We need a piece that joins a robot's flange to a tool changer. Measure heights from the robot's flange face and angles from its dowel.

Robot side: a Ø63 boss, free for 6 mm behind the flange face, four M6 threads on radius 25 at 45° and every 90°, and a 6 mm dowel on radius 25 at 0°.

Changer side: a flat Ø80 base, which may sit 18 to 30 mm up. A Ø31.46 pilot under it reaches 10.5 mm down. Four M5 screws on radius 33.5, at -69° and every 90°, reach 7.5 mm below the base. A 4 mm dowel stands on radius 33.5 at 90°.

The robot screws go in before the changer, from its side, and their heads may not stand above the seat. A knock at the tool puts 42 N m across the robot joint. The piece works indoors among chips and oil mist. We build five a year.

The piece carries a bending load between two bolt circles, so a thick aluminium 6061-T6 ring does it. It is turned from a sawn blank to Ø78 × 29, then drilled from the changer's side.

A Ø63 recess, 6 deep, takes the robot's boss and puts the changer's seat 23 mm above the flange face. As drawn, the rim reaches the very end of the boss's free 6 mm, and may touch the robot before the flange face seats. It must be turned back 0.5 mm, which leaves the recess 5.5 deep, the piece 28.5 high and the seat where it is. The Ø31.5 through bore centres the changer's pilot with 0.04 mm of play.

The worst M6 screw sees 42 / (2 × 0.025) = 840 N. Its head sits in an Ø11 counterbore 13 deep, over 10 mm of metal, and lies 7 mm below the seat. The M5 threads are 10 deep for the 7.5 mm of screw. Both dowel holes are 0.02 undersize, so the dowels stay in this piece when either neighbour comes off.

The part in FreeCAD (millimetres):

```python
"""Adapter flange. z = 0 is its rim round the robot's boss, 6 mm below the robot's flange face; z points to the changer."""

from math import cos, hypot, radians, sin, tan
import FreeCAD as App
import Part
from FreeCAD import Vector

PIN_PRESS = 0.02
PITCH = {1.6: 0.35, 3: 0.5, 4: 0.7, 5: 0.8, 6: 1, 8: 1.25}  # metric coarse threads
TAP_DRILL = {1.6: 1.25, 3: 2.5, 4: 3.3, 5: 4.2, 6: 5, 8: 6.8}
CLEAR = {1.6: 1.8, 3: 3.4, 4: 4.5, 5: 5.5, 6: 6.6, 8: 9}
COUNTERBORE = {4: 7.5, 5: 9.5, 6: 11, 8: 14}
ADAPTER_D, ADAPTER_H, ADAPTER_BORE = 78, 29, 31.5
ROBOT_PILOT, ROBOT_PILOT_H, ROBOT_R, ROBOT_ANGLE, ROBOT_DOWEL, ROBOT_SEAT = 63, 6, 25, 45, 6, 16
ADAPTER_TAP = 10
ADAPTER_OUT = [(ADAPTER_D, 0, 0.5), (ADAPTER_D, ADAPTER_H, 1)]
ADAPTER_IN = [(ROBOT_PILOT, 0, 0.5), (ROBOT_PILOT, ROBOT_PILOT_H), (ADAPTER_BORE, ROBOT_PILOT_H, 0.5), (ADAPTER_BORE, ADAPTER_H, 0.5)]
GUIDE_ANGLE = -114
BOLT_R = 33.5
BOLT_ANGLE = GUIDE_ANGLE + 45
CLOCK_D, CLOCK_ANGLE, CLOCK_DEPTH = 4, 90, 6  # dowel between changer and adapter


def corners(contour, bore=False):
    """A contour's points (diameter, z), with its chamfers worked out."""
    points = []
    for k, (d, z, *edge) in enumerate(contour):
        if not edge:
            points.append((d, z))
            continue
        for n in (k - 1, k + 1):
            if 0 <= n < len(contour):
                share = edge[0] / hypot((contour[n][0] - d) / 2, contour[n][1] - z)
                points.append((d + (contour[n][0] - d) * share, z + (contour[n][1] - z) * share))
            else:
                points.append((d + edge[0] * (2 if bore else -2), z))
    return points


def turned(contour, bore=False):
    points = [Vector(d / 2, 0, z) for d, z in corners(contour, bore)]
    points = [Vector(0, 0, points[0].z), *points, Vector(0, 0, points[-1].z)]
    section = Part.Face(Part.makePolygon(points + points[:1]))
    return section.revolve(Vector(0, 0, 0), Vector(0, 0, 1), 360)


def polar(r, angle):
    return r * cos(radians(angle)), r * sin(radians(angle))


def circle_of(r, start=0, count=4):
    return [polar(r, start + k * 360 / count) for k in range(count)]


def on_top(points, z):
    return [Vector(x, y, z) for x, y in points]


def hole(top, d, depth, point=False):
    tools = [Part.makeCylinder(d / 2, depth, top - Vector(0, 0, depth))]
    if point:
        tip = d / 2 / tan(radians(70))
        tools.append(Part.makeCone(0, d / 2, tip, top - Vector(0, 0, depth + tip)))
    return tools


def drilled_depth(size, depth):
    return depth + 3 * PITCH[size]


def pilot_drill(d):
    return round(d - 0.2, 1)


def tapped_hole(top, size, depth):
    return hole(top, size, depth) + hole(top, TAP_DRILL[size], drilled_depth(size, depth), point=True)


def dowel_hole(top, d, depth):
    return hole(top, d, depth) + hole(top, pilot_drill(d), depth + 1, point=True)


def screw_hole(top, size, sink, through):
    return hole(top, COUNTERBORE[size], sink) + hole(top, CLEAR[size], through)


flange = turned(ADAPTER_OUT).cut(turned(ADAPTER_IN, bore=True))
holes = []
for top in on_top(circle_of(ROBOT_R, ROBOT_ANGLE), ADAPTER_H):
    holes += screw_hole(top, 6, ADAPTER_H - ROBOT_SEAT, ADAPTER_H - ROBOT_PILOT_H)
holes += hole(Vector(ROBOT_R, 0, ADAPTER_H), ROBOT_DOWEL - PIN_PRESS, ADAPTER_H - ROBOT_PILOT_H)
for top in on_top(circle_of(BOLT_R, BOLT_ANGLE), ADAPTER_H):
    holes += tapped_hole(top, 5, ADAPTER_TAP)
holes += dowel_hole(Vector(*polar(BOLT_R, CLOCK_ANGLE), ADAPTER_H), CLOCK_D - PIN_PRESS, CLOCK_DEPTH)
for tool in holes:
    flange = flange.cut(tool)

result = flange.removeSplitter()
Part.show(result)
```
